- Seals the joint between the base and the cover of a suction duct in a window cleaning robot.
- Datum: duct centre, X lengthwise.
- The joint runs along walls 2 mm thick: two straight ones at y = ±18 to ±20, closed at each end by an arc between 33 and 35 mm radius about x = ±75.
- With the cover screwed down, the gap there is 1.0 mm. The recess for the seal is 3.6 mm wide, centred on the wall.
- Beyond each end arc a greased gear wheel of 31.7 mm radius turns, at the joint's height.
- Inside the duct the air is 2.8 kPa below ambient.
- It must stay in place while the cover is lowered on it.
- 60,000 a year.

At 2.8 kPa the seal needs little pressure, but it must follow two moulded faces that are never quite flat. Soft EVA foam does that without bending the cover. At 1.5 mm thick it is squeezed by a third in the 1.0 mm gap.

The band is 3.2 mm wide, so it overhangs the 2 mm wall by 0.6 mm on each side and still covers it if laid a little off. At the end arcs that leaves 0.7 mm to the gear wheel, so I go no wider.

It is die-cut from adhesive-backed sheet as one closed ring of about 98 x 41 mm. There is no butt joint to leak, and the adhesive holds it on the base until the cover comes down. The corners are rounded to 1 mm.

CAD program (build123d, mm):

```python
"""Duct gasket."""

from build123d import *

WALL = 2.0
DISC_X = 75.0
POCKET_R = 33.0
DUCT_Y = 18.0
GASKET_T = 1.5
GASKET_W = 3.2
ENDS = (-1, 1)
DISCS = [(e * DISC_X, 0) for e in ENDS]


def duct_outline(grow):
    """The duct runs between the two wheel pockets."""
    with BuildSketch() as outline:
        Rectangle(2 * DISC_X, 2 * (DUCT_Y + grow))
        with Locations(*DISCS):
            Circle(POCKET_R + WALL - grow, mode=Mode.SUBTRACT)
        fillet(outline.vertices(), 1.0)
    return outline.sketch


def gasket_outline(grow=0.0):
    with BuildSketch() as outline:
        add(duct_outline((WALL + GASKET_W) / 2 + grow))
        add(duct_outline((WALL - GASKET_W) / 2 - grow), mode=Mode.SUBTRACT)
    return outline.sketch


with BuildPart() as gasket:
    extrude(gasket_outline(), GASKET_T)

result = gasket.part
```
